- Job: closes the top of a mobile robot's base, between the chassis and the cabinet above.
- Datum: robot centre, x across, y along. Body outline 524 × 780 mm, corner radius 38.
- Lies on an 8 mm chassis plate, 490 wide, with ears 40 long that reach x ±260 under the edge sensors. The plate has four windows, 90 across and 124 along, centred at (±182, ±198). All four of its corners are cut away outward of x 168 and y 301.
- The skirts' upper edges follow the body outline, 0.5 mm below this piece.
- A riser stands on it, 416 × 682 outside, its corners cut off from (±160, ±341) to (±208, ±290). Six M8 bolts pass at x ±160, y −285, 32 and 285.
- Cables rise through the middle, in a bay 210 wide.
- Scanner covers fill the corners (−, −) and (+, +), outward of x 135 and y 301. They must lift off with the riser in place.
- Edge sensors at x ±253, y −245 and 160: a 5 mm lead each, and M3 screws 11 before and behind it.
- Cable duct: M4 at x 132, y −150, 0 and 150.
- Spills and wiping. 150 a year.

The chassis plate below takes the bolts' force, so this piece only has to cover, and to span the plate's gaps. It overhangs by 17 mm on each side, bridges windows 90 mm wide, and reaches 94 × 89 mm past the plate at the two corners without a scanner. A hand's 100 N on the tip of such a corner gives 100 / 2 = 50 N mm per mm of width, so 6 × 50 / 2² = 75 MPa in a 2 mm sheet, against a yield of at least 140 for DC01. The skirt's edge catches the corner after 0.5 mm. A flat 2 mm sheet of DC01 does that. It is laser-cut in one go and powder coated against spills.

The outline is the body's own. Inside the riser, an opening of 210 × 672 mm leaves the cable bay's full width free and keeps its edge under cover.

At the two scanner corners the cut follows the riser's slanted corner a few millimetres outside it. The covers can then be lifted away while the riser stays bolted down.

All holes are plain clearance holes, since the threads are in the plate below: 9 mm for the riser, 4.5 for the duct, 4 for the sensors' screws and 7 for their leads.

The part in FreeCAD (millimetres):

```python
"""Hood top."""

import FreeCAD as App
import Part
from FreeCAD import Vector

WIDTH = 524
LENGTH = 780
CORNER_R = 38
SIDE, END = WIDTH / 2, LENGTH / 2
BASE_TOP = 192
HOOD_T = 2
HOOD_Z = BASE_TOP - HOOD_T
SCANNER_COVER_X = -134
SCANNER_COVER_Y = -300
SENSOR_Y = (-245, 160)
SENSOR_SCREW_X = 9
SENSOR_SCREW_Y = (-11, 11)
RISER_X = 208
RISER_Y = 341
RISER_FLAT_X = 160
BAY = (210, 744)
DUCT_X = 132
DUCT_SCREW_Y = (-150, 0, 150)
RISER_BOLTS = [(x, y) for x in (-160, 160) for y in (-285, 32, 285)]
CLEAR = {2: 2.4, 2.5: 2.9, 3: 3.4, 4: 4.5, 5: 5.5, 6: 6.6, 8: 9}
SENSOR_LEADS = [(side * (SIDE - SENSOR_SCREW_X), y) for side in (-1, 1) for y in SENSOR_Y]
SENSOR_SCREWS = [(x, y + v) for x, y in SENSOR_LEADS for v in SENSOR_SCREW_Y]
DUCT_SCREWS = [(DUCT_X, y) for y in DUCT_SCREW_Y]


def rounded_plate(width, length, radius, z, height):
    box = Part.makeBox(width, length, height, Vector(-width / 2, -length / 2, z))
    upright = [e for e in box.Edges if e.BoundBox.ZLength > height / 2]
    return box.makeFillet(radius, upright)


def holes(points, radius):
    return [Part.makeCylinder(radius, HOOD_T + 2, Vector(x, y, HOOD_Z - 1)) for x, y in points]


def scanner_corner(gap=0):
    """The corner of the hood that comes off for the scanner."""
    x, y = SCANNER_COVER_X - gap, SCANNER_COVER_Y - gap
    return [(-SIDE - 5, -END - 5), (x, -END - 5), (x, -RISER_Y - 3 - gap), (-RISER_FLAT_X - 2 - gap, -RISER_Y - 3 - gap), (-RISER_X + 4 - gap, y), (-SIDE - 5, y)]


def make_hood_top():
    top = rounded_plate(WIDTH, LENGTH, CORNER_R, HOOD_Z, HOOD_T)
    cuts = [rounded_plate(BAY[0], 2 * RISER_Y - 10, 10, HOOD_Z - 1, HOOD_T + 2)]
    cuts += holes(RISER_BOLTS, CLEAR[8] / 2)
    cuts += holes(DUCT_SCREWS, CLEAR[4] / 2)
    cuts += holes(SENSOR_LEADS, 3.5)
    cuts += holes(SENSOR_SCREWS, 2)
    points = [Vector(x, y, HOOD_Z - 1) for x, y in scanner_corner()]
    corner = Part.Face(Part.makePolygon(points + points[:1])).extrude(Vector(0, 0, HOOD_T + 2))
    for angle in (0, 180):
        cuts.append(corner.rotated(Vector(0, 0, 0), Vector(0, 0, 1), angle))
    return top.cut(cuts)


result = make_hood_top()
Part.show(result)
```
